Two battery packs lie side by side on a drone's tray, held down by straps. At each end of the packs we want a low wall that stops them sliding when the machine brakes or lands hard.

The tray is 3 mm phenolic laminate. For each wall it has three slots in a row, 25.6 mm long with round ends and 2.2 mm wide, centred 48 mm apart. Other parts lie close under the tray, so nothing may stick out below.

Together the packs are 153 mm wide and weigh 3.9 kg. They stand on a 2 mm foam pad with 1 mm of play at each end. At 2 g they push with 77 N, if the straps don't help. A gloved hand lifts the packs over the wall at every landing, so it may be 20 mm high at most and must not cut their sleeves.

Spray gets in. 400 a year.

The wall has only to catch the packs' lower edge. It is a strip of 2 mm phenolic laminate, routed flat. It doesn't conduct, stands wet and bonds well to a tray of the same material.

It is 140 mm long, so it meets both packs, and 10 mm high. With the 2 mm pad it overlaps them by 8 mm, and they need little lifting.

A router leaves square edges, and the wall's two top corners lie within the packs' width, so left sharp they could cut the packs' sleeves. The top corners therefore have a radius of 3 mm, and the edges along the top and both ends are rounded to 0.5 mm on both faces and sanded smooth.

Three tabs, 24 mm long, go into the slots with epoxy. They are 2.8 mm deep in a 3 mm tray and end just short of its underside. Their tips are chamfered by 1 mm to find the slots. If 77 N acts at the very top, the bending at the tabs is 0.77 N m on 72 x 2 mm of laminate, 16 MPa, which the material bears easily.

On both sides of each tab is a small round notch of 1.1 mm radius. A router leaves a radius in an inside corner, and without the notch that radius would hold the wall off the tray.

CAD program (CadQuery, mm):

```python
"""Battery fence."""

import cadquery as cq

PLATE_T = 2
TAB_ROOT = 1.1
TAB_LEAD = 1
DECK_T = 3
FENCE_L = 140
FENCE_H = 10
FENCE_TABS = (-48, 0, 48)
FENCE_TAB_L = 24
CORNER_R = 3
EDGE_R = 0.5
length = FENCE_L
height = FENCE_H
tabs = FENCE_TABS
tab_l = FENCE_TAB_L
tab_h = DECK_T - 0.2

tab_blocks = (
    cq.Workplane("XY")
    .pushPoints([(x, -(height + tab_h) / 2) for x in tabs])
    .rect(tab_l, tab_h)
    .extrude(PLATE_T)
)
root_reliefs = (
    cq.Workplane("XY")
    .pushPoints([(x + side * (tab_l / 2 + TAB_ROOT), -height / 2) for x in tabs for side in (-1, 1)])
    .circle(TAB_ROOT)
    .extrude(PLATE_T)
)

wall = (
    cq.Workplane("XY")
    .rect(length, height)
    .extrude(PLATE_T)
    .cut(root_reliefs)
    .union(tab_blocks)
    .edges("|Z and <Y")
    .chamfer(TAB_LEAD)
    .edges("|Z and >Y")
    .fillet(CORNER_R)
)

# The top and both ends are rounded on both faces and sanded smooth, to spare the packs' sleeves.
wall = (
    wall.faces("<Z or >Z")
    .edges()
    .filter(lambda e: e.Center().y > -height / 4)
    .fillet(EDGE_R)
)

result = wall
```
